The left face of a model aircraft's fin must be closed smoothly over a 15 mm foam core that has large openings cut through it. Taking the lower rear corner as datum, the fin's face runs 300.3 mm forward along its foot, is 245.3 mm high, and is 80.3 mm long at the top; the rear edge is upright and the front edge slopes straight. A servo frame of 48 × 57 mm with 5 mm corners lies level with this face, its middle 75.8 mm forward and 29.8 mm up. The core, two upright spars and a rear post are there to glue to. Air meets it at up to 24 m/s, and it sits about 0.8 m behind the balance point. Two are wanted each year.

So far behind the balance point a heavy skin would have to be paid for again in the nose, so this is 0.1 mm polyester film. It weighs about 6 g. Once glued round the core's solid borders it is shrunk with heat, which pulls it flat across the openings.

It is laser-cut flat to the fin's outline, with no hems, because the core, spars and post give it a glue face all round.

The servo frame needs a cut-out of 48.6 mm, which leaves 0.3 mm each side. The frame's lower edge is only 1.3 mm above the foot, and a strip of film that narrow would tear when shrunk. The cut-out therefore runs out through the foot as a notch 58.6 mm high. Its upper corners are rounded to 5 mm, which also keeps the taut film from splitting there.

The part in CadQuery (millimetres):

```python
"""Fin left covering.

x runs forward and z up. The fin's lower rear corner lies at x = -1058.3, z = 14.7, and the film's mid-thickness at y = 0.
"""

import cadquery as cq

GLUE = 0.1  # bond line
PLAY = 0.3  # room round the servo frame
CUTTER_R = 5  # corners of the servo frame's cut-out
HINGE_GAP = 1.7
SERVO_OFFSET = 7.5
FRAME, FRAME_Y = (48, 57, 12), -17.5  # servo frame and its middle
MOUNT_TOP = 14.6
FILM = 0.1  # polyester covering, glued to the core, spars and post and shrunk taut
FIN_ROOT_X = -758
FIN_TIP_X = -978
FIN_TOP = 260
RUDDER_X = -1060
RUDDER_SERVO_X = -975
RUDDER_HORN_Z = 62

FIN_FOOT = MOUNT_TOP + GLUE
rear = RUDDER_X + HINGE_GAP
thickness = FILM
servo = PLAY

x, top = RUDDER_SERVO_X - SERVO_OFFSET, RUDDER_HORN_Z + FRAME_Y + FRAME[1] / 2

window = (
    cq.Workplane("XZ")
    .center(x, (top + servo) / 2)
    .rect(FRAME[0] + 2 * servo, top + servo)
    .extrude(thickness, both=True)
    .edges("|Y")
    .fillet(CUTTER_R)
)

sheet = (
    cq.Workplane("XZ")
    .polyline([(rear, FIN_FOOT), (FIN_ROOT_X, FIN_FOOT), (FIN_TIP_X, FIN_TOP), (rear, FIN_TOP)])
    .close()
    .extrude(thickness / 2, both=True)
    .cut(window)
)

result = sheet
```
